At its idle end a robot vacuum's brush roller needs a bearing that the user can pull off to clear hair. Distances run outward from the roller's shoulder, along its axis. An acetal journal 4 mm in diameter stands out 7.3 mm from the shoulder. The bearing drops with the roller into a pocket that is open below, 14.4 mm wide and from 0.1 to 8.7 mm at its mouth, with its roof 7 mm above the axis, where draft has brought each wall in by 0.14 mm; a rib on a removable frame then closes it at 7 mm below. The roller runs at 1,200 rpm among dust, and a jam puts up to 6 N on the journal. One per robot, 100,000 a year.

A square block can't spin in a square pocket, so the cap is 13.8 mm square and 8.1 mm long. It has 0.1 mm above and below and 0.3 mm at each side at the pocket's mouth, which narrows to 0.16 mm at the roof, and lifts out with the roller without tools.

It is moulded in nylon, which runs dry against the acetal journal. The 4.3 mm bore leaves play for dust and swelling. In a jam the pressure is 6 N / (4 x 7 mm) = 0.2 MPa, so no ball bearing is needed.

A solid block would sink and pull the bore out of round. The cap is hollowed from its outer end instead, to walls of about 1.5 mm with a tube 7.2 mm across round the bore. The closed face points toward the roller, where the hair comes from. The bore goes right through, so the journal's end never bottoms.

The part in FreeCAD (millimetres):

```python
"""Bearing cap. z = 0 is its closed face, 0.3 mm out from the roller's shoulder; z runs outward along the roller's axis."""

import math
import FreeCAD as App
import Part
from FreeCAD import Vector

THIN = 1.5
DRAFT = 0.6


def rect(x0, x1, y0, y1, r, z):
    centres = [(x1 - r, y1 - r), (x0 + r, y1 - r), (x0 + r, y0 + r), (x1 - r, y0 + r)]
    arcs = [Part.makeCircle(r, Vector(x, y, z), Vector(0, 0, 1), 90 * i, 90 * (i + 1))
            for i, (x, y) in enumerate(centres)]
    edges = []
    for i, arc in enumerate(arcs):
        following = arcs[(i + 1) % 4]
        edges += [arc, Part.makeLine(arc.Vertexes[-1].Point, following.Vertexes[0].Point)]
    return Part.Wire(edges)


def prism(x0, x1, y0, y1, r, z0, z1):
    """The rounded rectangle at z0, drawn out to z1, narrowing by the draft."""
    t = abs(z1 - z0) * math.tan(math.radians(DRAFT))
    start = rect(x0, x1, y0, y1, r, z0)
    end = rect(x0 + t, x1 - t, y0 + t, y1 - t, r - t, z1)
    return Part.makeLoft([start, end], True, True)


piece = prism(-6.9, 6.9, -6.9, 6.9, 1, 0, 8.1)

# The pocket leaves a boss around the bore, wider at its foot by the draft
depth = 8.1 - THIN
boss = Part.makeCone(3.6 + depth * math.tan(math.radians(DRAFT)), 3.6, depth, Vector(0, 0, THIN))
pocket = prism(-5.4, 5.4, -5.4, 5.4, 0.5, 8.1, THIN).cut(boss)
piece = piece.cut(pocket)

piece = piece.cut(Part.makeCylinder(4.3 / 2, 11, Vector(0, 0, -1)))

result = piece.removeSplitter()
Part.show(result)
```
